The rear axle of a rover has a 34 mm access hole in a flat face 60 mm wide and 52 mm high, and this part closes it against dust and water while holding a small camera that looks rearward. With the hole's centre as datum, the face has M3 threads on a 43 mm circle at 45°, 135°, 225° and 315° and one straight above the centre, and a 1 mm O-ring lies in a recess round the hole's rim, 36.6 mm across. The camera is 27.8 mm across and 6 mm long with a 13.9 mm lens that stands 5 mm further out; a strut 6.35 mm wide, pressing with less than 20 N, stands on the part from 17.5 mm above the centre and shares the top screw. We build one a year.

This is a lid, a camera mount and a footing for a strut, all nearly round, so I turn it from 6061 and drill five 3.4 mm holes.

A 33.9 mm spigot, 3 mm long, centres it in the 34 mm hole. The flange is 3 mm thick and 52 mm across, which is the height of the flat, and it covers the O-ring's recess and presses the ring.

The camera goes in from behind: a 28 mm bore, 6 mm deep, takes its body, and a 14 mm hole lets the lens through the 3 mm front wall. That wall lies in a boss 34 mm across, so its edge is at radius 17 mm and stays 0.5 mm clear of the strut, which lands on the flat flange. The camera is glued in, which also closes the lens hole.

CAD program (build123d, mm):

```python
"""Axle cap. Closes the hand hole, and holds the camera that reads the docking markers."""

import math
from typing import NamedTuple
from build123d import *

class Holes(NamedTuple):
    """A pattern of holes, sunk from a plane. kind: drill, ream or tap, each through or blind; a matched ream goes in through the mating piece, and its dowel stops on the drill's cone."""

    plane: Plane
    spots: list
    d: float
    depth: float
    kind: str = "drill"


def polar(radius, angle):
    return radius * math.cos(math.radians(angle)), radius * math.sin(math.radians(angle))


def bolt_circle(diameter, count, first=0):
    return [polar(diameter / 2, first + 360 * k / count) for k in range(count)]


def facing(way, at):
    """The plane that looks along an axis; its coordinates are x and y, x and z, or y and z, the second reversed for -z, +y and -x."""
    normal = Vector(*[(way[1] == axis) * (1 if way[0] == "+" else -1) for axis in "xyz"])
    return Plane(origin=[at * (way[1] == axis) for axis in "xyz"], x_dir=(0, 1, 0) if way[1] == "x" else (1, 0, 0), z_dir=normal)


def holes_in(way, at, spots, d, depth, kind="drill"):
    """Holes in the face that looks that way; spots are the piece's own two other coordinates."""
    flip = -1 if way in ("-z", "+y", "-x") else 1
    return Holes(facing(way, at), [(u, flip * v) for u, v in spots], d, depth, kind)


PITCH = {2.5: 0.45, 3: 0.5, 4: 0.7, 5: 0.8, 6: 1, 10: 1, 12: 1, 16: 1, 30: 1}
CLEAR = {2.5: 2.7, 3: 3.4, 4: 4.5, 5: 5.5, 6: 6.6, 12: 12.4}
LEAD_IN = 0.4
HAND_HOLE = 34
CENTRE_CIRCLE = 43
CENTRE_BOLTS = bolt_circle(CENTRE_CIRCLE, 4, 45)
CAP_SCREWS = [*CENTRE_BOLTS, *bolt_circle(CENTRE_CIRCLE, 1, 90)]  # the last one holds the antenna's stay too
AXLE_CAP_T, AXLE_CAP_H, LENS_D, EYE_D = 3, 6, 14, 28
AXLE_CAP = ([(HAND_HOLE - 0.1, -3, 0), (52, 0, AXLE_CAP_T), (HAND_HOLE, AXLE_CAP_T, AXLE_CAP_H)], [(EYE_D, -3, AXLE_CAP_T), (LENS_D, AXLE_CAP_T, AXLE_CAP_H)])
AXLE_CAP_HOLES = [holes_in("+z", AXLE_CAP_T, CAP_SCREWS, CLEAR[3], AXLE_CAP_T)]


def stepped(steps, outside):
    """One side of a turned section as (radius, z) points, with a lead-in on each outer corner."""
    sign, points = 1 if outside else -1, []
    for k, (d, z0, z1) in enumerate(steps):
        for z, way, other in ((z0, 1, k - 1), (z1, -1, k + 1)):
            drop = sign * (d - steps[other][0]) / 2 if 0 <= other < len(steps) else d
            corner = [(d / 2 - sign * LEAD_IN, z), (d / 2, z + way * LEAD_IN)] if d and drop > LEAD_IN else [(d / 2, z)]
            points += corner[::way]
    return points


def half_section(outside, inside):
    with BuildSketch(Plane.XZ) as sketch:
        Polygon(*stepped(outside, True), *stepped(inside, False)[::-1], align=None)
    return sketch.sketch


def post(d, z0, z1, mode=Mode.ADD):
    with Locations((0, 0, (z0 + z1) / 2)):
        Cylinder(d / 2, abs(z1 - z0), mode=mode)


def on(plane, spots):
    return [plane.location * Pos(*spot) for spot in spots]


def sink(patterns):
    for holes in patterns:
        with Locations(*on(holes.plane, holes.spots)):
            post(holes.d, -holes.depth, 0, Mode.SUBTRACT)
            if holes.kind == "blind tap":
                post(holes.d - PITCH[holes.d], -holes.depth - 3 * PITCH[holes.d], 0, Mode.SUBTRACT)
            if holes.kind == "blind ream":
                post(holes.d - 0.2, -holes.depth - 1, 0, Mode.SUBTRACT)


steps = AXLE_CAP
holes = AXLE_CAP_HOLES

with BuildPart() as piece:
    revolve(half_section(*steps), Axis.Z)
    sink(holes)

result = piece.part
```
